This compound gear makes the first two reductions of a steering servo's train. It runs free on a fixed 1.2 mm steel pin. Heights are from the 2.2 mm thrust pad it rests on.

Driving it: a 9-tooth pinion, module 0.2, 25° pressure angle, shift +0.5, 2.34 mm across the tips, 5.5 mm away, from −0.3 to 1.2 mm. Ratio 46 : 9.

Driven by it: a 46-tooth wheel, module 0.2, 25°, shift −0.5, 9.44 mm across, 5.85 mm away on the other side, from 1.05 to 2.25 mm. Ratio 46 : 13.

The next gear on the pin starts at 2.5 mm. A 2 mm shaft stands 5.85 mm from the pin, up to 1.05 mm; the housing wall is at radius 4.85 mm.

Torque reaches 5.4 mN m at stall; speed is about 2,500 rpm. Everything is greased. Annual quantity: 30,000.

The ratios set 46 teeth on the wheel and 13 on the pinion above it. With its profile shifted inward by half a module, the wheel is 9.46 mm across and clears the neighbouring shaft by 0.12 mm.

The wheel is 0.8 mm thick, which keeps 0.25 mm below the driven wheel. The pinion runs on to 2.3 mm and covers that wheel's whole 1.2 mm face. A plain collar on top makes the height 2.4 mm and leaves 0.1 mm of end play.

At stall the pinion's teeth carry 5.4 / 1.3 = 4.2 N. Plain PA6 bears that and runs greased on steel without a bush. The bore is 1.24 mm, for 0.04 mm of play, less than the general moulding scatter, so the tool is trimmed to size. Both sets of teeth and the bore form in one mould half, to run true. The gate sits in a dimple 0.3 mm deep in the underside, outside the thrust pad.

The model, in CadQuery:

```python
"""First gear."""

import math
import cadquery as cq

LEAD_IN = 0.2
FLOOR_Z = 16.0  # housing floor round the thrust pad; this and the gears' heights below count from the servo case's underside, the model from the pad
MESH_1 = (0.2, (9, 46), (0.5, -0.5), (0.85, 1.15))
MESH_2 = (0.2, (13, 46), (0.3, -0.5), (0.95, 1.1))  # 29 MPa at the roots at stall
PINION, WHEEL = 0, 1
PRESSURE_ANGLE = 25
BACKLASH, TIP_ROOM = 0.1, 0.2  # in modules
ROOT_ROUND = (0.15, 0.4)  # its height in modules, of the pinions and of the wheels, whose roots run into the flanks without a corner
PIN_D = 1.2
GEAR_PLAY, END_PLAY, WHEEL_GAP = 0.04, 0.1, 0.25
FACE_1 = 0.8
FACE_2 = 1.2
GEAR_1_Z = FLOOR_Z + 0.2  # undersides
GEAR_2_Z = GEAR_1_Z + FACE_1 + WHEEL_GAP
GEAR_3_Z = GEAR_2_Z + FACE_2 + WHEEL_GAP
DIMPLE_D, DIMPLE_L = 1.0, 0.3  # the gate's pip stays inside it, clear of the running face
WHEEL_GATE_X = 2.2


def polar(radius, angle):
    return radius * math.cos(math.radians(angle)), radius * math.sin(math.radians(angle))


def gate_dimple(x):
    return cq.Workplane(obj=cq.Solid.makeCone(DIMPLE_D / 2 + 0.05, DIMPLE_D / 2, DIMPLE_L, pnt=cq.Vector(x, 0, 0)))


def root_and_tip(mesh, gear):
    """Root and tip radius of a mesh's PINION or WHEEL."""
    module, teeth, shifts, addenda = mesh
    middle = teeth[gear] / 2 + shifts[gear]
    return module * (middle - addenda[1 - gear] - TIP_ROOM), module * (middle + addenda[gear])


def gear_outline(z, mesh, gear, phase=0.0):
    """Involute spur teeth with round roots; the first stands phase pitches from +X."""
    module, teeth, shift = mesh[0], mesh[1][gear], mesh[2][gear]
    alpha = math.radians(PRESSURE_ANGLE)
    pitch_r = module * teeth / 2
    base_r, (root_r, tip_r) = pitch_r * math.cos(alpha), root_and_tip(mesh, gear)
    thickness = module * (math.pi / 2 + 2 * shift * math.tan(alpha) - BACKLASH / 2)

    def half_angle(radius):
        roll = math.acos(min(base_r / radius, 1))
        return math.degrees(thickness / (2 * pitch_r) + math.tan(alpha) - alpha - math.tan(roll) + roll)

    start_r = max(base_r, root_r + module * ROOT_ROUND[gear])
    middle_r = 0.6 * start_r + 0.4 * tip_r
    start_a, middle_a, tip_a = half_angle(start_r), half_angle(middle_r), half_angle(tip_r)
    step = 360 / teeth
    outline = cq.Workplane("XY").workplane(offset=z).moveTo(*polar(start_r, phase * step - start_a))
    for middle in ((k + phase) * step for k in range(teeth)):
        outline = (
            outline
            .threePointArc(polar(middle_r, middle - middle_a), polar(tip_r, middle - tip_a))
            .threePointArc(polar(tip_r, middle), polar(tip_r, middle + tip_a))
            .threePointArc(polar(middle_r, middle + middle_a), polar(start_r, middle + start_a))
            .threePointArc(polar(root_r, middle + step / 2), polar(start_r, middle + step - start_a))
        )
    return outline.close()


wheel_mesh = MESH_1
pinion_mesh = MESH_2
face = FACE_1
height = GEAR_3_Z - GEAR_1_Z - END_PLAY
shaft_d = PIN_D
phase = 0.0

collar_r, collar_h = root_and_tip(pinion_mesh, PINION)[0] - 0.02, 0.1
bore_r = (shaft_d + GEAR_PLAY) / 2
result = (
    gear_outline(0, wheel_mesh, WHEEL, phase).extrude(face)
    .union(gear_outline(face, pinion_mesh, PINION, phase).extrude(height - face - collar_h))
    .union(cq.Workplane("XY").circle(collar_r).extrude(height))
    .cut(cq.Workplane("XY").circle(bore_r).extrude(height))
    .cut(cq.Workplane(obj=cq.Solid.makeCone(bore_r + LEAD_IN / 2, bore_r, LEAD_IN)))
    .cut(gate_dimple(WHEEL_GATE_X))
)
```
